One-piece body of a 300 mm adjustable wrench: fixed jaw, head and shank. Datum: jaw face (y=0, tip toward −x) meets rail (x=0); mid-plane z=0.

- Sliding jaw: travels 40 mm toward −y. Bar 10.75 mm, axis x=12, from y=−28 to 22.5 when closed; 7.25 mm neck out to the rail; 45° gusset whose line meets the jaw face at x=−4, with a 5 mm radius there; pointer at y=−13.
- Worm: 18 × 19.85 mm, axis x=23.5, thrust end y=−40, thumbed from both sides.
- Worm pin: 5.9 mm, y=−51 to −14; M8×1 for 6.5 mm; 6.8 mm shoulder seats at y=−41.5.
- Moulded grip: axis 22.5° toward −y, 9 mm off the datum; covers 62–283 mm along it, up to 19 mm thick; 19.5 × 9 mm hole at 259.
- Proof: 27.8 kN on the face, up to 27.8 mm out, and on the worm's wall; 2.24 kN at 230 along the grip.
- Head ≤21 mm, tips ≤14 mm thick.
- Hexagons to 36 mm; opening readable in mm and inches.
- 100,000 yearly.

The loads call for hardened alloy steel, and the volume pays for dies, so I drop forge the frame in 42CrMo4 and harden it to 45 HRC.

- **Thickness** follows the load: 19 mm over the track, 11.7 mm at the tip, 11 mm thinning to 7.5 mm along the shank.
- **Track:** an 11 mm bore with a 7.5 mm slot, right through the head. The 0.25 mm of play takes up the quench's warp, so nothing is ground inside. A slanted pocket under the fixed jaw takes the gusset.
- **Window:** 20 mm long, so the worm has 0.15 mm of end play. Its front corners have 4 mm radii, because the thrust passes there into the cheeks. A recess behind it admits the thumb.
- **Pin hole:** tapped to a seat 1.5 mm short of the window, then reamed 6 mm in line into the far wall, blind.
- **Shank:** a sunk web and an oval eye lock the moulded grip.
- **Scales:** V-grooves along the rail, inches on one side and millimetres on the other.

The part in FreeCAD (millimetres):

```python
"""Frame."""

import FreeCAD as App
import Part
from FreeCAD import Vector
from math import radians, tan

HEAD_ANGLE, HANDLE_OFFSET = 22.5, 9
RIDGE_X = 13.5
HEAD_T, TAPER, NECK_TAPER = 19, 4, 5
DRAFT, HOLE_DRAFT, CORNER_R, EDGE_R, FORGE_STOCK, SIDE_STOCK = 6, 7, 2.5, 1, 2, 0.3  # of the forgings
TIP_X, RAIL_END, THROAT_X, THROAT_Y, THROAT_R = -39, -63, -4, -8, 3.2
THROAT = [(TIP_X - 5, 0), (THROAT_X, 0), (0, THROAT_Y), (0, RAIL_END - 5)]
FIXED_BACK = [(20.5, 23.5), (-6, 22.5), (TIP_X, 4)]
SHOULDER_MID, HEEL, NECK_START, NECK_MID = (38, -7.5), (13, -54.5), (36, -50), (52, -49)
PANEL_DEPTH, PANEL_DRAFT = 1, 20
FIXED_PANEL = [(-42, 9.5), (-13.5, 9.5), (-4, 26), (-42, 26)]
SHOULDER_PANEL = [(15.5, 26), (22.5, -8.5), (45, -8.5), (45, 26)]
WINDOW_Y, WINDOW_END, WINDOW_L, WINDOW_R = -30, 34, 20, 1.5
CHEEK_R = 4  # the window's front corners, under the bevel, lead the worm's thrust into the cheeks
RECESS_END, RECESS_FLOOR, RECESS_R, RECESS_DRAFT, RECESS_INSET = 41.5, 4.5, 4.5, 12, 0.2
BEVEL_X = 11.5  # on the side of the rail, the recess slopes in at 45 degrees
SCALE_ZERO, TICK_DEPTH, TICK_SHORT, TICK_LONG = -13, 0.2, 2.5, 4
INCH_SCALE = (25.4 / 16, 25, 4)  # step, ticks, every how many is long
MM_SCALE = (1, 41, 5)  # on the back
NECK_TOP, NECK_BOTTOM = (64, 12.5), (80, 13)
WAIST, EYE_ARC, SHANK_END = (100, 11.5), [(220, 13.5), (250, 11.5), (275, 4.5)], 279
NECK_T, EYE_T = 11, 7
WEB_X, WEB_L, WEB_W, WEB_T, WEB_DRAFT, WEB_R = 138, 84, 11, 6, 30, 1.5
TRACK_X = 12
BORE_D = 11
SLOT_X = -0.5
SLOT_W = 7.5
ROOM_Y, ROOM_R, ROOM_TIP_X = 5.5, 3, 2  # the gusset's room under the fixed jaw
WORM_X = 23.5
PIN_HOLE_D = 6
PIN_L = 37
PIN_Y = -51
PIN_ROOM = 1
THREAD_D = 8
THREAD_PITCH = 1
SEAT_D = THREAD_D - THREAD_PITCH
SEAT_Y = -41.5
SPOT_D, SPOT_Y, TAP_Y, PIN_HOLE_Y = 8.3, PIN_Y - 0.3, SEAT_Y - 1.5 * THREAD_PITCH, PIN_Y + PIN_L + PIN_ROOM
HANG_LINING = 2
HANG_X = 259
HANG_L = 19.5
HANG_W = 9
X, Y, Z = Vector(1, 0, 0), Vector(0, 1, 0), Vector(0, 0, 1)
HANDLE = (App.Placement(Vector(0, 0, 0), App.Rotation(Z, -HEAD_ANGLE))
          * App.Placement(Vector(0, -HANDLE_OFFSET, 0), App.Rotation()))  # the grip's place on the frame
SLOPE = tan(radians(TAPER))
NECK_SLOPE = tan(radians(NECK_TAPER))
FRONT_FACE = App.Placement(Vector(RIDGE_X, 0, HEAD_T / 2), App.Rotation(Y, -TAPER))
BACK_FACE = App.Placement(Vector(RIDGE_X, 0, -HEAD_T / 2), App.Rotation(Y, 180 + TAPER))
NECK_FACE = App.Placement(Vector(RIDGE_X, 0, HEAD_T / 2), App.Rotation(Y, NECK_TAPER))


def face_z(x):
    """Height of the ground side face."""
    return HEAD_T / 2 - (RIDGE_X - x) * SLOPE


def shank(side, *points):
    """Points along one edge of the shank, in the frame."""
    return [HANDLE.multVec(Vector(x, side * y, 0)) for x, y in points]


def polygon(points):
    """A flat face with straight sides."""
    return Part.Face(Part.makePolygon(points + points[:1]))


def to_left(side, point):
    """How far a point lies to the left of a line or arc, and the direction square to it."""
    start, via, end = side
    if via is None:
        normal = Vector(start.y - end.y, end.x - start.x, 0).normalize()
        return (point - start).dot(normal), normal
    circle = Part.Circle(start, via, end)
    turn = 1 if (via - start).cross(end - via).z > 0 else -1
    inward = circle.Center - point
    distance = turn * (circle.Radius - inward.Length)
    return distance, inward.normalize() * turn


def rounded(corners, radii, z=0, inset=0):
    """A counterclockwise outline with rounded corners, drawn in by the inset.

    Each corner comes with a point on the arc to the next one, or None for a straight side.
    """
    points = [Vector(p[0], p[1], z) for p, _ in corners]
    vias = [None if v is None else Vector(v[0], v[1], z) for _, v in corners]
    sides = list(zip(points, vias, points[1:] + points[:1]))
    arcs = []
    for before, after, radius in zip(sides[-1:] + sides[:-1], sides, radii):
        corner = after[0]
        n1, n2 = to_left(before, corner)[1], to_left(after, corner)[1]
        offset = radius if n1.cross(n2).z > 0 else -radius
        # Close in on the centre that is one radius away from both sides
        centre = corner + n1 * offset
        for _ in range(12):
            d1, n1 = to_left(before, centre)
            d2, n2 = to_left(after, centre)
            a, b, det = offset - d1, offset - d2, n1.cross(n2).z
            centre = centre + Vector((a * n2.y - b * n1.y) / det, (b * n1.x - a * n2.x) / det, 0)
        n1, n2 = to_left(before, centre)[1], to_left(after, centre)[1]
        middle = (n1 + n2).normalize()
        arcs.append([centre - n * (offset - inset) for n in (n1, middle, n2)])
    edges = []
    for arc, following, side in zip(arcs, arcs[1:] + arcs[:1], sides):
        edges.append(Part.Arc(*arc).toShape())
        via = side[1]
        if via is None:
            edges.append(Part.LineSegment(arc[2], following[0]).toShape())
        else:
            via = via + to_left(side, via)[1] * inset
            edges.append(Part.Arc(arc[2], via, following[0]).toShape())
    return Part.Wire(edges)


def top_rim(part):
    """The edges between a forging's face and its drafted sides."""
    tops = [e for f in part.Faces if f.BoundBox.ZMin > 1 for e in f.Edges]
    return [e for e in tops if sum(e.isSame(other) for other in tops) == 1]


def panel(face, corners):
    """The room of a sunk panel in a side face."""
    height = 3 * PANEL_DEPTH
    floor = polygon([Vector(x - RIDGE_X, y, -PANEL_DEPTH) for x, y in corners])
    rim = floor.makeOffset2D(height * tan(radians(PANEL_DRAFT)), 2).translated(Vector(0, 0, height))
    room = Part.makeLoft([floor.Wires[0], rim.Wires[0]], True, True)
    room.Placement = face
    return room


def opening(front, rear, length, front_r, rear_r, z):
    """An outline round the worm, with its own radius at each end."""
    low, high = WINDOW_Y - length / 2, WINDOW_Y + length / 2
    corners = [((front, low), None), ((rear, low), None), ((rear, high), None), ((front, high), None)]
    return rounded(corners, [front_r, rear_r, rear_r, front_r], z)


def slot(length, width, z):
    """An outline with straight sides and round ends."""
    x, r = (length - width) / 2, width / 2
    return Part.Wire([
        Part.LineSegment(Vector(-x, -r, z), Vector(x, -r, z)).toShape(),
        Part.Arc(Vector(x, -r, z), Vector(x + r, 0, z), Vector(x, r, z)).toShape(),
        Part.LineSegment(Vector(x, r, z), Vector(-x, r, z)).toShape(),
        Part.Arc(Vector(-x, r, z), Vector(-x - r, 0, z), Vector(-x, -r, z)).toShape(),
    ])


def oval(x, length, width, draft):
    """An oval through the handle that widens by its draft from the parting toward both faces."""
    sections = []
    for z in (-HEAD_T, 0, HEAD_T):
        grow = abs(z) * tan(radians(draft))
        ellipse = Part.Ellipse(Vector(x, 0, z), length / 2 + grow, width / 2 + grow)
        sections.append(Part.Wire([ellipse.toShape()]))
    return Part.makeLoft(sections, True, True)


def scale_grooves(step, count, every):
    """The V-grooves of a scale along the rail."""
    grooves = []
    for k in range(count):
        length = TICK_SHORT if k % every else TICK_LONG
        end = Vector(length, SCALE_ZERO - k * step, face_z(length))
        groove = polygon([Vector(0, 0, -TICK_DEPTH), Vector(0, 2 * TICK_DEPTH, TICK_DEPTH),
                          Vector(0, -2 * TICK_DEPTH, TICK_DEPTH)]).extrude(X * (-length - 1))
        groove.Placement = App.Placement(end, FRONT_FACE.Rotation)
        grooves.append(groove)
    return Part.makeCompound(grooves)


def frame_forging():
    """Fixed jaw, head and shank as they leave the dies, with stock on the faces that are cut."""
    neck_x, crown_x = RIDGE_X + (HEAD_T - NECK_T) / 2 / NECK_SLOPE, RIDGE_X - SIDE_STOCK / (SLOPE + NECK_SLOPE)
    stock = FORGE_STOCK
    lower = shank(-1, NECK_BOTTOM, WAIST, *EYE_ARC)
    upper = shank(1, NECK_TOP, WAIST, *EYE_ARC)
    shank_end = shank(1, (SHANK_END, 0))[0]
    outline = [
        (FIXED_BACK[-1], None), ((TIP_X, -stock), None), ((THROAT_X - stock / 2, -stock), None),
        ((-stock, THROAT_Y), None), ((-stock, RAIL_END), None), (HEEL, None),
        (NECK_START, NECK_MID), (lower[0], None), (lower[1], None),
        (lower[2], lower[3]), (lower[4], shank_end), (upper[4], upper[3]),
        (upper[2], None), (upper[1], None), (upper[0], SHOULDER_MID),
        (FIXED_BACK[0], FIXED_BACK[1]),
    ]
    radii = [CORNER_R] * len(outline)
    forging = Part.makeLoft([rounded(outline, radii),
                             rounded(outline, radii, HEAD_T, HEAD_T * tan(radians(DRAFT)))], True, True)
    # Thickest over the track, thinning toward the tip and the eye
    profile = [(TIP_X - 5, 0), (SHANK_END, 0), (SHANK_END, EYE_T / 2), (neck_x, NECK_T / 2),
               (crown_x, face_z(crown_x) + SIDE_STOCK), (TIP_X - 5, face_z(TIP_X - 5) + SIDE_STOCK)]
    thickness = polygon([Vector(x, -SHANK_END, z) for x, z in profile]).extrude(Y * (2 * SHANK_END))
    forging = forging.common(thickness)
    forging = forging.makeFillet(EDGE_R, top_rim(forging))
    forging = forging.cut(panel(FRONT_FACE, FIXED_PANEL)).cut(panel(NECK_FACE, SHOULDER_PANEL))
    # Thumb recess and bevel; the window is pierced short, so that the track is drilled in solid metal
    sections = []
    for z, front_r in ((RECESS_FLOOR, CHEEK_R), (HEAD_T / 2 + 1, CORNER_R)):
        grow = (z - RECESS_FLOOR) * tan(radians(RECESS_DRAFT))
        sections.append(opening(BEVEL_X + HEAD_T / 2 - z, RECESS_END + grow, WINDOW_L + 2 * (grow - RECESS_INSET),
                                front_r, RECESS_R + grow, z))
    forging = forging.cut(Part.makeLoft(sections, True, True))
    sections = []
    for z in (0, RECESS_FLOOR):
        grow = z * tan(radians(HOLE_DRAFT))
        sections.append(opening(TRACK_X + BORE_D / 2 + stock - grow, WINDOW_END - stock + grow,
                                WINDOW_L - 2 * stock + 2 * grow, CORNER_R + grow, CORNER_R + grow, z))
    forging = forging.cut(Part.makeLoft(sections, True, True))
    # The shank's sunk web and its eye key the grip
    grow = NECK_T / 2 * tan(radians(WEB_DRAFT))
    web = Part.makeLoft([slot(WEB_L, WEB_W, WEB_T / 2),
                         slot(WEB_L + 2 * grow, WEB_W + 2 * grow, WEB_T / 2 + NECK_T / 2)], True, True)
    web.Placement = HANDLE * App.Placement(Vector(WEB_X, 0, 0), App.Rotation())
    # Round the web's floor and its mouth
    forging = forging.cut(web)
    forging = forging.makeFillet(
        WEB_R, [e for e in forging.Edges if e.Length > WEB_W and e.distToShape(web)[0] < 0.01])
    eye = oval(HANG_X, HANG_L + 2 * HANG_LINING, HANG_W + 2 * HANG_LINING, HOLE_DRAFT)
    eye.Placement = HANDLE
    forging = forging.cut(eye)
    return forging.fuse(forging.mirror(Vector(0, 0, 0), Z))


frame = frame_forging()

# Gripping face, the corner for a hexagon, and the rail
mouth = polygon([Vector(x, y, -HEAD_T) for x, y in [*THROAT, (THROAT[0][0], THROAT[-1][1])]])
mouth = mouth.extrude(Z * (2 * HEAD_T))
mouth = mouth.makeFillet(THROAT_R, [
    e for e in mouth.Edges
    if e.BoundBox.ZLength > HEAD_T and e.CenterOfMass.x > THROAT_X - 1 and e.CenterOfMass.y > THROAT_Y - 1
])
frame = frame.cut(mouth)
for face in (FRONT_FACE, BACK_FACE):
    ground = Part.makeBox(-4 * TIP_X, -4 * TIP_X, HEAD_T, Vector(2 * TIP_X, 2 * TIP_X, 0))
    ground.Placement = face
    frame = frame.cut(ground)
window = opening(RIDGE_X, WINDOW_END, WINDOW_L, CHEEK_R, WINDOW_R, -HEAD_T)
frame = frame.cut(Part.Face(window).extrude(Z * (2 * HEAD_T)))

# The keyhole track runs right through the head
bore = Part.makeCylinder(BORE_D / 2, -2 * RAIL_END, Vector(TRACK_X, RAIL_END, 0), Y)
track = bore.fuse(Part.makeBox(TRACK_X - SLOT_X, -2 * RAIL_END, SLOT_W, Vector(SLOT_X, RAIL_END, -SLOT_W / 2)))
frame = frame.cut(track)

# Room for the gusset, on its slant, under the root of the fixed jaw
room = Part.makeBox(5 * ROOM_R, HEAD_T, SLOT_W, Vector(-ROOM_R, -HEAD_T, -SLOT_W / 2))
room = room.makeFillet(ROOM_R, [e for e in room.Edges if e.BoundBox.YLength > 1])
room.Placement = App.Placement(Vector(ROOM_TIP_X, ROOM_Y + ROOM_TIP_X, 0), App.Rotation(Z, -45))
frame = frame.cut(room)

# Pin hole: spot-faced, tapped down to a seat, then reamed in line on both sides of the window
pin_profile = [(0, RAIL_END), (SPOT_D / 2, RAIL_END), (SPOT_D / 2, SPOT_Y), (THREAD_D / 2, SPOT_Y),
               (THREAD_D / 2, TAP_Y), (SEAT_D / 2, TAP_Y), (SEAT_D / 2, SEAT_Y), (PIN_HOLE_D / 2, SEAT_Y),
               (PIN_HOLE_D / 2, PIN_HOLE_Y + 0.5), (0, PIN_HOLE_Y + 1.5)]
pin_hole = polygon([Vector(WORM_X + r, y, 0) for r, y in pin_profile]).revolve(Vector(WORM_X, 0, 0), Y, 360)
frame = frame.cut(pin_hole)
frame = frame.cut(scale_grooves(*INCH_SCALE)).cut(scale_grooves(*MM_SCALE).mirror(Vector(0, 0, 0), Z))

result = frame.removeSplitter()
Part.show(result)
```
